A photoelectric switch on a trolley looks straight down and must see a target shortly before the trolley reaches its buffer. The target is yours.

It belongs on the girder's top flange. The light beam falls 43 outside the flange's edge, where there is otherwise nothing below it. The switch's lens is 55 above the flange's top, and it needs at least 30 to the target. At the end of travel the beam must still be on the target; the warning has to come 100 before that. The rubber buffers can give up to 25 more.

The trolley moves at 0.1 m/s. Two per machine, eight a year.

The switch needs only a flat surface in the right place, so the flag is a plain laser-cut plate of S355, 10 thick. On the flange its top is 45 below the lens, more than the 30 required.

It is 200 long and centred on the end position. The beam therefore meets it 100 early and still has 100 left beyond, four times what the buffers can give.

It is 110 wide: 25 lies on the flange for welding and 85 sticks out. The beam at 43 then has 42 of plate outside it. The corners are rounded by 10, because the plate projects from the girder.

CAD program (OpenSCAD, mm):

```openscad
// Shift flag.

$fn = 96;

SHIFT_FLAG_L = 200;
FLAG_W = 110;
FLAG_T = 10;
CORNER_R = 10;

module oblong(w, h, r = 0) {
    offset(r = r)
        square([w - 2 * r, h - 2 * r], center = true);
}

linear_extrude(height = FLAG_T)
    oblong(SHIFT_FLAG_L, FLAG_W, CORNER_R);
```
